A cordless-tool battery powers our robot. It drops into the deck from above, and must go in one way only, click home and come out by hand. Please design its socket.

Datum: the pack's axis at the deck panel's top face. The panel is 3 mm thick, with an opening of 52.8 × 44.8 mm (corners 8.4 mm) and 3.4 mm holes at x ±28, y 21.

The pack's stem is 72 mm long. Its section wraps three circles of 10.2 mm radius centred at (0, 8.1) and (±9.35, −8.1). Sprung latches, 9 mm wide, run up both sides from 30 mm below the pack's foot, with outer faces at x ±22.9. Their barbs, 4 mm high, stand out 0.9 mm and catch 7 mm below the foot, which rests on the socket. A separate contact plate of 52 × 44 mm closes the bottom and needs 5 mm under the stem.

Circuit boards stand 34 mm to each side; the tray is 90 mm down. 200 a year, one per robot.

The stem's rounded triangle and the latches together are the key. A cavity of the same shape, 0.4 mm larger all round, keeps out a pack that is turned back to front. The triangle's sides are equal, so the cavity would also take the stem a third of a turn round, but there the latches meet the flange after 42 mm, 30 mm short of home. A 2 mm chamfer at the mouth guides it in.

Stem and contacts need 72 + 5 = 77 mm. A 4 mm flange on the panel gives the first 4, and a tube 73 mm long the rest. The tube is 52 × 44 mm, to fill the panel's opening. The flange, 66 × 52 mm, covers the opening's edge and takes two M3 screws.

Each latch runs in a channel 9.8 mm wide. A window through the tube's wall begins 6.6 mm under the foot, which leaves the barb 0.4 mm to spare. With only 0.1 mm it would be too little: a print like this holds about 0.2 mm, so in some sockets the barb would not catch. Four pilot holes, 2.3 mm and 11 mm deep, stand in the thick corners outside the triangle and hold the contact plate.

Moulding this depth would need a costly tool for 200 a year. I print it in PETG with the flange on the bed, without supports.

The model, in CadQuery:

```python
"""Battery well. Red socket: a flange on the centre panel, and a keyed tube under it."""

import cadquery as cq

CLEAR = {2: 2.4, 3: 3.4, 4: 4.5, 5: 5.5, 6: 6.6, 8: 9}  # clearance holes
LEAD_IN = 0.5
WELL_FLANGE = (66, 52)
WELL_FLANGE_T = 4
WELL_FLANGE_R = 5
WELL_SCREWS = [(28, 21), (-28, 21)]
WELL_TUBE, WELL_R, WELL_DEPTH, WELL_FIT, WELL_MOUTH = (52, 44), 8, 73, 0.4, 2  # the fit is on each side
CELLS = [(0, 8.1), (9.35, -8.1), (-9.35, -8.1)]
CELL_R = 10.2
LATCH_X = 21.3
LATCH_T = 1.6
LATCH_W = 9
LATCH_CATCH = 7
LATCH_RAMP = 4
LATCH_END = 30
FLOOR_SCREWS = [(x, y) for x in (-20.5, 20.5) for y in (-16.5, 16.5)]
FLOOR_PILOT = 2.3


def pack_stem(play, bottom, height):
    return (
        cq.Workplane("XY", origin=(0, 0, bottom))
        .polyline(list(reversed(CELLS)))
        .close()
        .offset2D(CELL_R + play, "arc")
        .extrude(height)
    )


flange = (
    cq.Workplane("XY")
    .rect(*WELL_FLANGE)
    .extrude(WELL_FLANGE_T)
    .edges("|Z")
    .fillet(WELL_FLANGE_R)
    .faces(">Z")
    .edges()
    .chamfer(LEAD_IN)
    .faces(">Z")
    .workplane(origin=(0, 0, 0))
    .pushPoints(WELL_SCREWS)
    .hole(CLEAR[3])
)
tube = cq.Workplane("XY").rect(*WELL_TUBE).extrude(-WELL_DEPTH).edges("|Z").fillet(WELL_R)
well = flange.union(tube).cut(pack_stem(WELL_FIT, -WELL_DEPTH, WELL_DEPTH + WELL_FLANGE_T))
well = well.edges(
    cq.selectors.BoxSelector((-21, -20, WELL_FLANGE_T - 0.1), (21, 20, WELL_FLANGE_T + 0.1))
).chamfer(WELL_MOUTH)

# ways for the latches, and windows for their barbs
way, top = LATCH_X + LATCH_T + WELL_FIT / 2, WELL_FLANGE_T
ways = (
    cq.Workplane("XZ")
    .polyline(
        [
            (-way - 1, top),
            (-way, top - 1),
            (-way, top - LATCH_END - 1),
            (way, top - LATCH_END - 1),
            (way, top - 1),
            (way + 1, top),
        ]
    )
    .close()
    .extrude(LATCH_W / 2 + WELL_FIT, both=True)
)
windows = (
    cq.Workplane("XZ")
    .center(0, top - LATCH_CATCH + WELL_FIT - (LATCH_RAMP + 1) / 2)
    .rect(WELL_TUBE[0], LATCH_RAMP + 1)
    .extrude(LATCH_W / 2 + WELL_FIT, both=True)
)
pilots = (
    cq.Workplane("XY", origin=(0, 0, -WELL_DEPTH))
    .pushPoints(FLOOR_SCREWS)
    .circle(FLOOR_PILOT / 2)
    .extrude(11)
)

result = well.cut(ways).cut(windows).cut(pilots)
```
